- Holds the oil tank of a hand pump up against its valve block, and sets the distance between them.
- Datum: the flat underside of the block, on the tank's axis. It has an M8 thread there, 14 mm deep.
- The tank's floor is a 4 mm plate with an 8.5 mm hole. Its upper face must stop 214 mm below the datum.
- An M8 x 16 bolt with a 1.5 mm copper washer comes up through that hole. It is undone once a year to change the oil, and the part should then stay in the block.
- The tank wall must not take the bolt's clamping force.
- A suction tube, 14 mm across, runs parallel, 15 mm from the axis. It is screwed into the block after this part.
- Full tank: about 3.2 kg. The part stands in mineral oil.
- 1,500 a year are needed.

The rod works mainly as a distance piece. Its 214 mm body ends where the tank's floor has to stop, so the bolt clamps the floor against the rod's end and leaves the tank wall free.

The tank weighs little: 32 N on the 30 mm² of the thinnest neck is about 1 MPa. Tightening the stud loads the neck far more: 8 N·m on the tommy bar pulls it with about 5 kN, or 166 MPa, and with the twist that makes about 220 MPa. Bright free-cutting steel yields at about 400 MPa. It is therefore strong enough and quick to turn, and in oil it needs no coating. Bright bar of 12 mm is used as it comes. It leaves 2 mm of wall round the M8 thread in the lower end, and 2 mm of room to the suction tube.

The upper end is an M8 stud, 11 mm long. A 6.2 mm neck behind its thread lets the shoulder pull flat against the block.

A round rod gives a spanner no hold, so a 5 mm cross hole takes a tommy bar. It is 30 mm up, clear of the tapped hole, which is drilled 18 mm deep.

CAD program (FreeCAD, mm):

```python
"""Tie rod, upright as fitted. z = 0 is its lower end, on the tank's floor; the brief's datum, the block's underside, is at z = 214."""

import FreeCAD as App
import Part
from FreeCAD import Vector

TANK_L = 226
TANK_SPIGOT_L = 12
TIE_ROD_D = 12
TIE_ROD_L = TANK_L - TANK_SPIGOT_L
TIE_ROD_NECK, TIE_ROD_STUD, TIE_ROD_TAP = 6.2, (TIE_ROD_L + 2.5, TIE_ROD_L + 11), (6.8, 18, (8, 1.25, 14))
TOMMY_D = 5
TOMMY_Z = 30
UP = Vector(0, 0, 1)
RIGHT = Vector(1, 0, 0)


def rod(d, z0, z1):
    return Part.makeCylinder(d / 2, z1 - z0, Vector(0, 0, z0))


def drill(shape, at, along, d, depth, thread=None):
    shape = shape.cut(Part.makeCylinder(d / 2, depth, at, along))
    if thread:
        shape = shape.cut(Part.makeCylinder(thread[0] / 2, thread[2], at, along))
    return shape


stud = rod(8, *TIE_ROD_STUD)  # M8
rim = [e for e in stud.Edges if abs(e.CenterOfMass.z - TIE_ROD_STUD[1]) < 0.01]
stud = stud.makeChamfer(0.8, rim)

p = rod(TIE_ROD_D, 0, TIE_ROD_L)
p = p.multiFuse([rod(TIE_ROD_NECK, TIE_ROD_L, TIE_ROD_STUD[0]), stud]).removeSplitter()
p = drill(p, Vector(0, 0, 0), UP, *TIE_ROD_TAP)
p = drill(p, Vector(-TIE_ROD_D / 2 - 1, 0, TOMMY_Z), RIGHT, TOMMY_D, TIE_ROD_D + 2)  # for a tommy bar

result = p
Part.show(result)
```
